Requirements for the member that holds a guide strip to the front of a welded slide box:

- It lies in the corner behind the box's front edge, on a 10 mm plate, between two end plates 786 mm apart.
- The strip is screwed on from the front with four M10 screws, at ±205 and ±370 mm from the middle and 8 mm above the plate's inner face. Each screw reaches 21 mm past the strip.
- The head that hangs on the slide pulls the strip forward with about 5 kN, which two screws may have to share.
- The end plates take 5.2 kN when the slide hits its stop, and need support here.
- The screws must still line up after the box is finished.

Sixty pieces a year; spray and grit reach it.

A 25 mm square bar does both jobs. It gives the M10 screws 25 mm of depth for their 21 mm of thread, and a solid end to weld against each end plate. The slide pulls about 30 mm above the plate's inner face, and the strip tips on the plate's outer edge, 10 mm below that face, so two screws share 5 × 40 / 18 = 11 kN. At 5.6 kN a screw the threads are still hardly loaded, so the screw's length sets the section rather than strength.

The bar is S355, sawn to 786 mm, the full width between the ends. The four threads run right through, so the tap clears its chips and water can't stand in a blind hole. They sit 8 mm from the plate side, where the strip's holes are. That leaves only 3 mm of bar beside the thread, but the 10 mm plate backs it.

Long welds pull a slim bar out of line. The holes are therefore drilled and tapped after welding, from the front, and the threads are masked for painting.

The part in CadQuery (millimetres):

```python
"""Box rail. Takes the screws of a guide strip; z from the plate that it is welded to."""

import cadquery as cq

BOX_H = 280
BOX_Y = 403
BOX_T = 10
BOX_END_T = 10
BOX_IN = BOX_Y - BOX_END_T
RAIL_A = 25
STRIP_SCREW_Z = 122
STRIP_SCREW_YS = (-370, -205, 205, 370)

rail = (
    cq.Workplane("XY")
    .box(RAIL_A, 2 * BOX_IN, RAIL_A, centered=(False, True, False))
    .copyWorkplane(cq.Workplane("YZ"))
    .pushPoints([(y, BOX_H / 2 - BOX_T - STRIP_SCREW_Z) for y in STRIP_SCREW_YS])
    .circle(10 / 2)
    .cutBlind(RAIL_A)
)

result = rail
```
